- Job: the lower front of a benchtop machine 739 mm wide; it hides the chassis and takes knocks.
- Datum: x from the left side, y back from the foremost face, z up from the bench. The cover starts at z = 20.
- Above it sits a console moulding. Its lower edge runs through (x, z) = (0, 216), (120, 214), (228, 210), (273, 206), (308, 200), (339, 190), (360, 182), then level. The edge lies at y = 0 on the left and at y = 24 from x = 360 on.
- Left side panel: front flange at y = 66, screws at x = 12, z = 70 and 180.
- Right side panel: front flange at y = 127, screws at x = 727, z = 70 and 150.
- Chassis lip: front face at y = 38, screws at x = 300 and 520, z = 40.
- All screws are 4.2 mm tapping screws, driven from behind; 9 to 11.5 mm of each reaches into the cover.
- Tooling money is short; 400 are needed a year.

A 739 mm moulding at 400 a year doesn't repay an injection tool, so it is polyurethane cast in a silicone mould and painted. The wall is 5 mm.

The console above sets the shape. The face stands at y = 0 on the left and curves back between x = 255 and 360 to a flat recess at y = 24. The top edge follows the console's line 0.5 mm below it, which leaves an even joint. The foot is bevelled.

Six bosses run from the front wall straight back to the panels and the chassis lip, so they leave the mould in the same direction as the cover. They are 9 mm thick at the tip and widen forwards by 0.5 degrees a side. The four at the sides are long and slim, so a 3 mm web ties each to the side wall. Pilot holes are 3.3 mm. Those for the chassis are only 11 mm deep: at x = 520 this leaves 3 mm of material behind the visible face.

The part in build123d (millimetres):

```python
"""Front cover."""

from collections import namedtuple
from math import radians, tan
from build123d import *

WIDTH, DEPTH, DECK, SEAM = 739, 617, 20, 340  # DECK: top of the chassis; SEAM: where the top cover begins
WALL, GAP, EDGE_R = 5, 0.5, 2  # mouldings
LEFT_RETURN, RIGHT_RETURN = 66, 127  # how far the front mouldings wrap round the sides
RECESS, BULGE_X, PLINTH_Z = 24, (255, 360), 42
SPLIT = [(0, 216), (120, 214), (228, 210), (273, 206), (308, 200), (339, 190), (360, 182)]  # between front cover and fascia
CHIN_Z = SPLIT[-1][1]
CHASSIS_Y = 38
RIB, BOSS_D, WEB, PILOT, DRAFT = 14, 9, 3, 3.3, 0.5  # lugs and screw bosses of the mouldings
FRONT_RIBS = [(12, LEFT_RETURN, 70), (12, LEFT_RETURN, 180), (WIDTH - 12, RIGHT_RETURN, 70), (WIDTH - 12, RIGHT_RETURN, 150)]
SILL_RIBS = [(x, CHASSIS_Y, 40) for x in (300, 520)]
CX = 240
UP = (0, 0, 1)
FORE = (0, -1, 0)
ON = (Align.CENTER, Align.CENTER, Align.MIN)
Holes = namedtuple("Holes", "at along d depth tap ream sink", defaults=(0, False, 0))  # tap: the thread's pitch; sink: the countersink's diameter


def facing(at, way):
    return Plane(at, z_dir=way).location


def block(x, y, z, mode=Mode.ADD):
    """A box from its extents."""
    with Locations((min(x), min(y), min(z))):
        Box(abs(x[1] - x[0]), abs(y[1] - y[0]), abs(z[1] - z[0]), align=Align.MIN, mode=mode)


def drill(*groups):
    """Drilled holes; a tapped one is plain at its major diameter, over a pilot three pitches deeper."""
    for h in groups:
        with Locations(*[facing(at, h.along) for at in h.at]):
            Cylinder(h.d / 2, h.depth, align=ON, mode=Mode.SUBTRACT)
            if h.tap:
                Cylinder((h.d - h.tap) / 2, h.depth + 3 * h.tap, align=ON, mode=Mode.SUBTRACT)
            if h.sink:
                Cone(h.sink / 2, 0, h.sink / 2, align=ON, mode=Mode.SUBTRACT)


def inset(line, by):
    """A polyline moved to its left, by one distance or by one for each point."""
    points = [Vector(p) for p in line]
    normals = [Vector(UP).cross(b - a).normalized() for a, b in zip(points, points[1:])]
    mitres = [(a + b) / (1 + a.dot(b)) for a, b in zip(normals[:1] + normals, normals + normals[-1:])]
    return [tuple(p + m * d)[:2] for p, m, d in zip(points, mitres, by if isinstance(by, list) else [by] * len(line))]


def below_split(lift):
    with BuildPart() as p:
        with BuildSketch(Plane.XZ.offset(1)):
            with BuildLine():
                line = [(x, z + lift) for x, z in SPLIT]
                Spline(line)
                Polyline(line[-1], (WIDTH, CHIN_Z + lift), (WIDTH, 0), (0, 0), line[0])
            make_face()
        extrude(amount=-DEPTH)
    return p.part


def front_body(wall):
    """The front cover as a solid, or with wall the room inside it."""
    with BuildPart() as p:
        with BuildSketch():
            with BuildLine():
                start, end, back = (BULGE_X[0], wall), (BULGE_X[1] - wall / 4, RECESS + wall), RIGHT_RETURN + wall
                TangentArc(start, end, tangent=(1, 0))
                Polyline(end, (WIDTH - wall, end[1]), (WIDTH - wall, back), (wall, back), (wall, wall), start)
            make_face()
            if not wall:
                fillet(vertices().filter_by(lambda v: v.X in (0, WIDTH) and v.Y < back), EDGE_R)
        extrude(amount=SEAM)
        with BuildSketch(Plane.YZ):
            plinth = inset([(-RECESS, 2 * PLINTH_Z - DECK), (RECESS + 1, DECK)], wall)
            Polygon(*plinth, (plinth[1][0], 0), (-RECESS, 0), align=None)
        extrude(amount=WIDTH, mode=Mode.SUBTRACT)
    return p.part


FRONT_HOLES = [Holes(FRONT_RIBS, FORE, PILOT, 14), Holes(SILL_RIBS, FORE, PILOT, 11)]


def bosses(places):
    """Drafted bosses from the front wall back to these places; a web ties those beside a side wall to it."""
    with BuildPart() as p:
        for x, y, z in places:
            with Locations(facing((x, y, z), FORE)):
                Cone(BOSS_D / 2, BOSS_D / 2 + y * tan(radians(DRAFT)), y, align=ON)
            if min(x, WIDTH - x) < RIB:
                block((x, 0 if x < CX else WIDTH), (0, y), (z - WEB / 2, z + WEB / 2))
    return p.part


with BuildPart() as p:
    add(front_body(0))
    add(front_body(WALL) - bosses(FRONT_RIBS + SILL_RIBS), mode=Mode.SUBTRACT)
    block((0, WIDTH), (0, DEPTH), (0, DECK), Mode.SUBTRACT)
    block((0, CX), (LEFT_RETURN, DEPTH), (0, SEAM), Mode.SUBTRACT)
    add(below_split(-GAP), mode=Mode.INTERSECT)
    drill(*FRONT_HOLES)

result = p.part
```
